This is the last gear of a toy's drive and also half of its overload clutch. Datum: the shaft's axis and the face of the clutch plate above the gear.

- **Shaft:** steel, 4.0 mm. The gear turns on it only when the clutch slips.
- **Pinion:** acetal, 12 teeth, module 0.5, 20 degrees, shifted out by 0.35 module, 12.95 mm away. It reaches from 4.4 mm below the plate's face to 0.4 mm above it. Ratio 12:40.
- **Plate:** acetal, with six dogs, 0.6 mm high, 2.0 mm long, centred on a 4.6 mm radius, with 0.6 mm tips and flanks 60 degrees from the axis.
- **Spring:** 7.0 mm outside, 5.4 mm inside. It pushes up with 15.4 N when its end is 3.0 mm below the plate's face.

The clutch slips at about 0.08 N m, greased, at up to 87 rpm. 50,000 a year.

Acetal slides well on steel, which suits a gear that must slip on its shaft. On itself it wears and squeaks when dry, so dogs, pockets and teeth must be greased. Moulding forms teeth and clutch pockets together.

The ratio gives 40 teeth. They are shifted inward by 0.35 module to match the pinion and thinned by 0.08 mm for backlash. The spring's working height sets the width at 3.0 mm. At 0.08 N m the tooth load is 8 N. If one tooth takes it all at its tip, 1.1 mm above a root 0.81 mm thick, the root sees 6 x 8 x 1.1 / (3.0 x 0.81²), about 27 MPa. Acetal yields at about 65 MPa.

Six pockets in the upper face copy the dogs with 0.04 mm extra depth, so the faces meet and the sloping flanks can ride out. The bore is 4.12 mm, free on the shaft.

Underneath, the face is left full out to a 4 mm radius, where the spring pushes. Beyond that a ring is sunk 1 mm deep, and the gate's mark lies there, out of the spring's way.

CAD program (build123d, mm):

```python
"""Output gear. The spring pushes on its face at z = 0; the clutch plate's face, the brief's datum, is at z = 3.0."""

import math
from build123d import *

SHAFT_D = 4.0
COLLAR_D = 8.0
MODULE, SHIFT, BACKLASH = 0.5, 0.35, 0.08
STAGES = [(8, 32), (10, 30), (10, 30), (12, 40)]  # 120 to 1
WEB_RECESS = 1.0
OUTPUT_GEAR_W = 3.0
OUTPUT_GEAR_BORE = SHAFT_D + 0.12
DOGS, DOG_R, DOG_H, DOG_FLANK, DOG_L, DOG_LAND = 6, 4.6, 0.6, 60, 2.0, 0.6  # the flanks' angle is taken from the axis


def lean(degrees):
    return math.tan(math.radians(degrees))


def turned(profile, plane=Plane.XY):
    """A profile of (radius, height), revolved about the plane's z."""
    section = Face(Wire.make_polygon([(r, 0, z) for r, z in profile]))
    return plane * Solid.revolve(section, 360, Axis.Z)


def involute(angle):
    return math.tan(angle) - angle


def toothed(teeth, flank, gap_first):
    """A wheel's outline. flank: (radius, half angle of the tooth) at root, base circle, middle and tip."""
    polar = lambda r, a: (r * math.cos(a), r * math.sin(a), 0)
    edges, pitch = [], 2 * math.pi / teeth
    for k in range(teeth):
        middle = math.pi / 2 + pitch * (k + 0.5 * gap_first)
        rise, fall = ([polar(r, middle + way * half) for r, half in flank] for way in (-1, 1))
        for points in (rise, fall):
            edges += [Edge.make_three_point_arc(*points[-3:]), *([Edge.make_line(*points[:2])] if len(points) > 3 else [])]
        edges += [Edge.make_line(rise[-1], fall[-1]), Edge.make_line(fall[0], polar(flank[0][0], middle + pitch - flank[0][1]))]
    return Face(Wire(edges))


def spur(teeth, pinion):
    """Involute teeth, 20 degrees. Pinions are shifted out and wheels in; the wheels take the backlash."""
    shift, pressure, pitch = SHIFT if pinion else -SHIFT, math.radians(20), MODULE * teeth / 2
    base, root, tip = pitch * math.cos(pressure), pitch + MODULE * (shift - 1.2), pitch + MODULE * (shift + (0.9 if pinion else 1))
    thick = MODULE * (math.pi / 2 + 2 * shift * math.tan(pressure)) - (0 if pinion else BACKLASH)
    half = lambda r: thick / (2 * pitch) + involute(pressure) - involute(math.acos(min(base / r, 1)))
    low = max(base, root)
    return toothed(teeth, [(r, half(r)) for r in ([root] if root < base else []) + [low, (low + tip) / 2, tip]], not pinion)


def dogs(top, play=0.0):
    """The clutch's face teeth, hanging from top; their sloping flanks ride out under overload."""
    tip, height = DOG_LAND / 2, DOG_H + play
    root = tip + height * lean(DOG_FLANK)
    with BuildPart() as dog:
        with BuildSketch(Plane.YZ):
            Polygon((-root, top), (-tip, top - height), (tip, top - height), (root, top), align=None)
        extrude(amount=DOG_L / 2 + 4 * play, both=True)
    with BuildPart() as ring:
        with PolarLocations(DOG_R, DOGS):
            add(dog.part)
    return ring.part


rim = MODULE * STAGES[-1][1] / 2 - 2.2
with BuildPart() as gear:
    with BuildSketch():
        add(spur(STAGES[-1][1], False))
        Circle(OUTPUT_GEAR_BORE / 2, mode=Mode.SUBTRACT)
    extrude(amount=OUTPUT_GEAR_W)
    add(turned([(COLLAR_D / 2, 0), (rim, 0), (rim - 0.2, WEB_RECESS), (COLLAR_D / 2 + 0.2, WEB_RECESS)]), mode=Mode.SUBTRACT)
    add(dogs(OUTPUT_GEAR_W, 0.04), mode=Mode.SUBTRACT)

result = gear.part
```
